This is the fixed foot of a floor-standing robot arm; we need 1,500 a year. Measured from the floor and the vertical turning axis, it carries a reducer's output, Ø380 with eighteen M16 threads on Ø320, at 200 mm height. A cable pipe, Ø116 with a Ø122 collar at 172 mm, is pressed in from below. A Ø568 sheet cover then closes the underside 9 mm up, with four M6 screws on Ø548.

A connector panel with ten M6 screws closes a 288 by 130 mm opening 625 mm behind, 32 mm up. A stop lever turns on a Ø40 pin 575 mm behind the axis, its foot at 200 mm height. Two buffers with M10 studs stand 140 mm to either side and 462 mm behind, at 225 mm height, turned 17.5° to face the lever. Either may push with 105 kN, and a crash tips the foot with 60 kN m. The reducer is greased, coolant runs down the pipe, and a crane lifts the 1.5-tonne robot by it.

The piece needs a broad foot, a stiff seat and a dry room for cables. Sand-cast iron gives all three in one hollow shape on one core, and the quantity pays for the pattern.

The foot is 660 mm square and 40 thick, with eight Ø24 anchor holes. At 60 kN m the worst anchor pulls 60,000 × 0.625 / 1.41 = 27 kN, well within an M20's strength. A cone with walls of about 19 mm leads the load up to the seat. The reducer sits in an 8 mm deep recess, and its bolts come from inside through 28 mm of iron. A ring-shaped sump under it collects grease, inside an O-ring groove.

The rear box holds the connectors. Each buffer stands on a lug that runs down the box's side as a buttress, so the blow goes to the foot and not into a thin wall. Two Ø10 holes drain coolant. Four M20 threads at the corners take eyebolts. The seats, the panel's face and the underside are machined.

The part in build123d (millimetres):

```python
"""Base."""

import math
from collections import namedtuple
from dataclasses import dataclass
from functools import cache
from build123d import *

CUT = Mode.SUBTRACT
X, Y, Z = Vector(1, 0, 0), Vector(0, 1, 0), Vector(0, 0, 1)
PITCH = {4: 0.7, 5: 0.8, 6: 1, 8: 1.25, 10: 1.5, 12: 1.75, 16: 2, 17: 1, 20: 2.5, 25: 1.5, 30: 2, 40: 1.5}
CLEARANCE = {4: 4.5, 5: 5.5, 6: 6.6, 8: 9, 10: 11, 12: 13.5, 16: 17.5}
HEAD = {4: (7, 3), 5: (8.5, 4), 6: (10, 5), 8: (13, 6), 10: (16, 8), 12: (18, 10), 16: (24, 14)}  # cap screws: across, key
Drilled = namedtuple("Drilled", "at along d depth tap tap_depth reamed", defaults=(0, 0, False))
Seat = namedtuple("Seat", "at up d height cored lead", defaults=(0, 0))  # a round machined face or bore, from its floor up
Groove = namedtuple("Groove", "at up bore cord")  # for an O-ring in a face: squeezed 24%, filled 77%


def frame(at, z=Z, x=None):
    """A place with its Z along z."""
    z = Vector(z)
    return Plane(at, x if x is not None else (Y if abs(z.X) > 0.9 else (X - z * z.X)), z).location


def z_of(place):
    return Plane(place).z_dir


def polar(r, degrees, centre=(0, 0)):
    return centre[0] + r * math.cos(math.radians(degrees)), centre[1] + r * math.sin(math.radians(degrees))


def swung(points, degrees, centre=(0, 0)):
    """An outline turned about the origin and moved to the centre."""
    return [(*polar(p[1], degrees + 90, polar(p[0], degrees, centre)), *p[2:]) for p in points]


def circle_of(place, d, count, start=0):
    return [place * Pos(*polar(d / 2, start + k * 360 / count)) for k in range(count)]


def spots(place, points):
    return [place * Pos(*p) for p in points]


def oblong(x0, x1, y0, y1, r=0):
    return [(x0, y0, r), (x1, y0, r), (x1, y1, r), (x0, y1, r)]


def corner(before, at, after):
    """Start, middle and end of the radius at a corner (x, y, r), or the corner alone."""
    p = Vector(*at[:2])
    if len(at) < 3 or not at[2]:
        return [p]
    a, b = (Vector(*before[:2]) - p).normalized(), (Vector(*after[:2]) - p).normalized()
    half = math.acos(a.dot(b)) / 2
    return [p + a * (at[2] / math.tan(half)), p + (a + b).normalized() * (at[2] / math.sin(half) - at[2]), p + b * (at[2] / math.tan(half))]


def sketch(points):
    """A face from corners (x, y) or (x, y, radius)."""
    corners = [corner(points[k - 1], p, points[(k + 1) % len(points)]) for k, p in enumerate(points)]
    edges = []
    for here, there in zip(corners, corners[1:] + corners[:1]):
        if len(here) == 3:
            edges.append(Edge.make_three_point_arc(*here))
        if (there[0] - here[-1]).length > 1e-6:
            edges.append(Edge.make_line(here[-1], there[0]))
    return Face(Wire(edges))


def drafted(outline, z0, z1, place=Location(), draft=1.5):
    """A cast boss or wall that narrows from z0 to z1."""
    face = sketch(outline)
    face = face if face.normal_at().Z * (z1 - z0) > 0 else sketch(outline[::-1])
    return Solid.extrude_taper(face, (0, 0, z1 - z0), draft).moved(place * Pos(0, 0, z0))


def prism(outline, z0, z1, place=Location()):
    face = outline if isinstance(outline, Face) else sketch(outline)
    return Solid.extrude(face, (0, 0, z1 - z0)).moved(place * Pos(0, 0, z0))


def spun(outline, place=Location()):
    """An outline (radius, z, corner radius) revolved about Z of the place."""
    return Solid.revolve(sketch(outline).moved(Plane.XZ.location), 360, Axis.Z).moved(place)


def ring(bore, d, z0, z1, place=Location()):
    return spun(oblong(bore / 2, d / 2, z0, z1), place)


def groove_sizes(g):
    return g.bore - 0.7 * g.cord, g.bore + 2 * g.cord, 0.76 * g.cord


def groove(place, z, bore, cord):
    return Groove((place * Pos(0, 0, z)).position, z_of(place), bore, cord)


def cutters(cuts):
    """The solids that holes, seats and grooves take away."""
    out = []
    for c in cuts:
        if isinstance(c, Seat):
            r = c.d / 2
            mouth = [(r, c.height - c.lead), (r + c.lead, c.height), (r + c.lead, c.height + 0.5), (0, c.height + 0.5)] if c.lead else [(r, c.height), (0, c.height)]
            out.append(spun([(0, 0), (r, 0), *mouth], frame(c.at, c.up)))
        elif isinstance(c, Groove):
            inner, outer, deep = groove_sizes(c)
            out.append(ring(inner, outer, -deep, 0.5, frame(c.at, c.up)))
        else:
            thread = [(c.tap / 2, -0.5), (c.tap / 2, c.tap_depth), (c.d / 2, c.tap_depth)] if c.tap else [(c.d / 2, -0.5)]
            out.append(spun([(0, -0.5), *thread, (c.d / 2, c.depth), (0, c.depth + 0.3 * c.d)], frame(c.at, c.along)))
    return out


def drilled(places, d, depth, reamed=False):
    """Holes that go in against Z of each place."""
    return [Drilled(p.position, -z_of(p), d, depth, reamed=reamed) for p in places]


def tapped(places, size, depth):
    return [Drilled(p.position, -z_of(p), round(size - PITCH[size] + 0.01, 1), depth + 2 * PITCH[size], size, depth) for p in places]


def seat(place, z, d, height, cored=0, lead=0):
    return Seat((place * Pos(0, 0, z)).position, z_of(place), d, height, cored, lead)


@dataclass
class Screws:
    """A set of cap screws: where their heads bear, and how much they clamp. Holes come in the coordinates of the piece at `own`."""
    places: list
    d: int
    length: int
    grip: float

    def seen(self, own, z=0):
        return [own.inverse() * p * Pos(0, 0, z) for p in self.places]

    def clear(self, own=Location(), more=0.5):
        return drilled(self.seen(own), CLEARANCE[self.d], self.grip + more)

    def tapped(self, own=Location(), depth=None):
        return tapped(self.seen(own, -self.grip), self.d, depth or math.ceil(self.length - self.grip + 1.5 * PITCH[self.d]))

    def sunk(self, depth, own=Location()):
        return [seat(p, 0, HEAD[self.d][0] + 2, depth) for p in self.seen(own)]

    def on(self, *owners):
        return Screws([o * p for o in owners for p in self.places], self.d, self.length, self.grip)


J2_OUT, J2_UP = 312, 670
LOWER_ARM = 1075
FOREARM = 1280
WRIST_LENGTH = 235
ARM = Pos(0, J2_OUT, J2_UP)
RIGHT = frame((0, 0, 0), X)
BEHIND = frame((0, 0, 0), -Y)
DOWN = frame((0, 0, 0), -Z)
J3_UP_ARM = Pos(0, 0, LOWER_ARM)
STOCK = 4  # machining stock on castings
THIN = 1.52
PANEL_THICK = 4.76
Reducer = namedtuple("Reducer", "d flange pilot back nose carrier face hollow ratio")  # z = 0 is the case's flange, the carrier's face is at +z
J1_REDUCER = Reducer(500, 40, 440, 25, 70, 380, 85, 172, 33)
J2_REDUCER = Reducer(395, 40, 345, 45, 78, 300, 95, 56, 201)
J3_REDUCER = Reducer(370, 26, 320, 52, 62, 280, 78, 56, 192)
J4_REDUCER = Reducer(260, 40, 210, 30, 55, 180, 63, 62, 57)
J5_REDUCER = Reducer(238, 22, 196, 8, 90, 150, 95, 54, 57)
J6_REDUCER = Reducer(222, 22, 182, 20, 36, 150, 43, 40, 57)
BASE_TOP, CHEEK_FACE, ELBOW_FACE, FOREARM_END, J5_FLANGE, J6_FACE = 200, 30, 192, 985, 157, 172
TURRET_FOOT = BASE_TOP + J1_REDUCER.face
J1_CASE = Pos(0, 0, TURRET_FOOT) * DOWN
ARM_J2_SEAT, ARM_J3_SEAT, HUB_WALL = CHEEK_FACE + J2_REDUCER.face, ELBOW_FACE + J3_REDUCER.face, 28
NECK_SEAT, J5_SEAT = FOREARM - FOREARM_END - J4_REDUCER.face, J5_FLANGE - J5_REDUCER.face
FACE_SEALS = [groove(Location(), BASE_TOP, 280, 3), groove(RIGHT, -ARM_J2_SEAT, 210, 3), groove(J3_UP_ARM * RIGHT, -ARM_J3_SEAT, 190, 3),
              groove(BEHIND, NECK_SEAT, 128, 3), groove(RIGHT, J5_SEAT, 142, 2), groove(DOWN, WRIST_LENGTH - J6_FACE - J6_REDUCER.face, 75, 3)]


def bolt_ring(unit, z, circle, count, d, length, grip, way=Location()):
    return Screws(circle_of(unit * Pos(0, 0, z) * way, circle, count, 180 / count), d, length, grip)


J1_CARRIER_BOLTS = bolt_ring(J1_CASE, J1_REDUCER.face + HUB_WALL, 320, 18, 16, 50, HUB_WALL)
PIPE_SEAT, PIPE_FOOT = 116, BASE_TOP - HUB_WALL  # the pipe is pressed in from below, until its collar meets PIPE_FOOT
BUFFER_D = 63
J1_BUFFER = 75
STOP_LUG = BUFFER_D / 2 + 1
ARM_PAD, CABLE_Y = 380, 90
FOOT, FOOT_HIGH, BOX_BACK, BOX_FLOOR, BOX_SILL, BOX_TOP = 660, 40, 625, 14, 24, 190
STOP_POST = 200
STOP_BACK = 575
STOP_SWING = 17.5
STOP_WIDE = 48
STOP_THICK = 50.8
STOP_BUFFER = 150
STOP_AT = Pos(0, -STOP_BACK, STOP_POST)
PIVOT_SEAT = 40
PIVOT_SUNK = 56
J1_BUFFERS = [STOP_AT * Rot(0, 0, s * STOP_SWING) * frame((-s * (STOP_WIDE / 2 + J1_BUFFER), STOP_BUFFER, STOP_THICK / 2), X * s, Z) for s in (-1, 1)]
EYEBOLTS_AT = [Rot(0, 0, a) * Pos(380, 0, FOOT_HIGH - 2) for a in range(45, 360, 90)]
ANCHORS = [(sx * a, sy * b) for sx in (-1, 1) for sy in (-1, 1) for a, b in ((295, 220), (220, 295))]
BOTTOM_D, BOTTOM_UP = 568, 9
BOTTOM_AT = Pos(0, 0, BOTTOM_UP) * DOWN
BOTTOM_SCREWS = bolt_ring(BOTTOM_AT, THIN, 548, 4, 6, 12, THIN)
GASKET_FITTED = 1.6
GASKET_AT = BEHIND * Pos(0, 95, BOX_BACK)
MOUTH = oblong(-144, 144, -63, 67, 12)
PANEL_AT = GASKET_AT * Pos(0, 0, GASKET_FITTED)
PANEL_FACE = PANEL_AT * Pos(0, 0, PANEL_THICK)
PANEL_SCREWS = Screws(spots(PANEL_FACE, [(x, y) for x in (-156, -52, 52, 156) for y in (-76, 80)] + [(-156, 2), (156, 2)]), 6, 20, PANEL_THICK + GASKET_FITTED)
EARTH_SPOTS = [frame((-126, 35 - BOX_BACK, 48), -Y), ARM * frame((-ARM_PAD, CABLE_Y + 28, 500), -X), PANEL_AT * Pos(-108, -22) * DOWN]
BASE_PLUGS = [frame((-216, 0, 188), -X)]


def grease_port(places, depth):
    return [h._replace(depth=depth) for h in tapped(places, 10, 12)]


def on_rim(joint, r, degrees, z):
    return joint * Rot(0, 0, degrees) * frame((r, 0, z), X)


def zero_hole(joint, r, degrees, z):
    """For mastering: each joint has one in both its links, and a gauge with two pins enters them only at the joint's zero"""
    return drilled([on_rim(joint, r, degrees, z)], 6, 8, True)


def machined(skin, room, seats, holes):
    with BuildPart() as casting:
        add(skin)
        add(room, mode=CUT)
        large = [s for s in seats if isinstance(s, Seat) and s.d > 30]
        for cutter in cutters(large):
            add(cutter, mode=CUT)
        if small := [s for s in seats if s not in large]:
            add(cutters(small), mode=CUT)
        add(cutters(holes), mode=CUT)
    return casting.part


@cache
def base_skin():
    """Square foot, cone and connector box"""
    h = FOOT / 2
    with BuildPart() as skin:
        add(drafted([p for a in range(0, 360, 90) for p in swung([(h, h - 60, 15), (h - 60, h, 15)], a)], -STOCK, FOOT_HIGH))
        add(spun([(0, 30), (305, 30), (305, FOOT_HIGH), (282, FOOT_HIGH, 20), (218, 165, 30), (214, BASE_TOP + 8 + STOCK), (0, BASE_TOP + 8 + STOCK)]))
        add(prism([(-174, -STOCK), (174, -STOCK), (170, BOX_TOP, 12), (-170, BOX_TOP, 12)], 100, BOX_BACK + STOCK, BEHIND))
        add(spun([(0, -30), (43, -30), (42, STOCK), (0, STOCK)], STOP_AT))
        for p in J1_BUFFERS:  # each stop lug runs down the box's side as a buttress
            foot = -p.position.Z - STOCK
            add(prism([(foot, 0), (STOP_LUG, 0, 3), (STOP_LUG, -30, 10), (-40, -88, 40), (foot, -91)], -27, 27, p * BEHIND))
    return skin.part


@cache
def base_room():
    with BuildPart() as room:
        add(spun([(0, -20), (262, -20), (262, 36, 30), (196, 168, 14), (54, 168, 3), (54, BASE_TOP + STOCK), (186, BASE_TOP + STOCK), (186, 230), (0, 230)]))
        add(spun([(72, 210), (74, 183, 5), (132, 183, 5), (134, 210)]))  # grease sump under the carrier
        add(prism(oblong(-159, 159, BOX_SILL, 166, 12), 130, 310, BEHIND))
        add(prism(oblong(-159, 159, BOX_FLOOR, 166, 12), 300, BOX_BACK - 22, BEHIND))
        add(prism(oblong(-125, 125, 150, BOX_TOP - BOX_FLOOR, 10), 245, 400, BEHIND))  # the roof stays thick only under the stop
        add(prism(oblong(-40, 14, -40, 14, 6), -22, 0, EARTH_SPOTS[0]), mode=CUT)
        add(prism(MOUTH, -30, 20, GASKET_AT))
        add(spun([(0, -80), (30, -80, 12), (38, -20), (0, -20)], STOP_AT), mode=CUT)  # keeps the pivot's hole blind
    return room.part


BASE_SEATS = [seat(Location(), BASE_TOP + 8, 436, STOCK, 366), seat(Location(), BASE_TOP, J1_REDUCER.carrier, 8, 106, 1), seat(Location(), 166, PIPE_SEAT, 34, 106, 1),
              seat(DOWN, -PIPE_FOOT, 126, STOCK + 1, 106), seat(STOP_AT, 0, 90, STOCK + 1), *J1_CARRIER_BOLTS.sunk(STOCK + 1), FACE_SEALS[0]]
BOTTOM_SEAT = seat(BOTTOM_AT, 0, BOTTOM_D + 2, BOTTOM_UP, 520)
ANCHOR_SPOTS, ANCHOR_HOLES = [seat(Pos(*p), FOOT_HIGH - 2, 46, 3, 22) for p in ANCHORS], drilled(spots(Pos(0, 0, FOOT_HIGH), ANCHORS), 24, FOOT_HIGH + STOCK + 1)
EYEBOLT_SPOTS = [seat(p, 0, 44, 3) for p in EYEBOLTS_AT]
DRAINS = drilled([frame((s * FOOT / 2, 0, 17), X * s) for s in (-1, 1)], 10, 72)  # under the box's sill: what runs down the cable pipe leaves here
BASE_HOLES = [*J1_CARRIER_BOLTS.clear(), *PANEL_SCREWS.tapped(), *drilled([STOP_AT], PIVOT_SEAT, PIVOT_SUNK + 3, True), *tapped(EARTH_SPOTS[:1], 6, 14), *BOTTOM_SCREWS.tapped(),
              *tapped(EYEBOLTS_AT, 20, FOOT_HIGH + 3), *tapped(J1_BUFFERS, 10, 18), *DRAINS, *grease_port(BASE_PLUGS, 84), *zero_hole(Location(), 216, 0, 192)]

with BuildPart() as base:
    add(machined(base_skin(), base_room(), [*BASE_SEATS, BOTTOM_SEAT, *ANCHOR_SPOTS, *EYEBOLT_SPOTS], BASE_HOLES + ANCHOR_HOLES))
    split(bisect_by=Plane.XY)
    split(bisect_by=Plane(GASKET_AT), keep=Keep.BOTTOM)

result = base.part
```
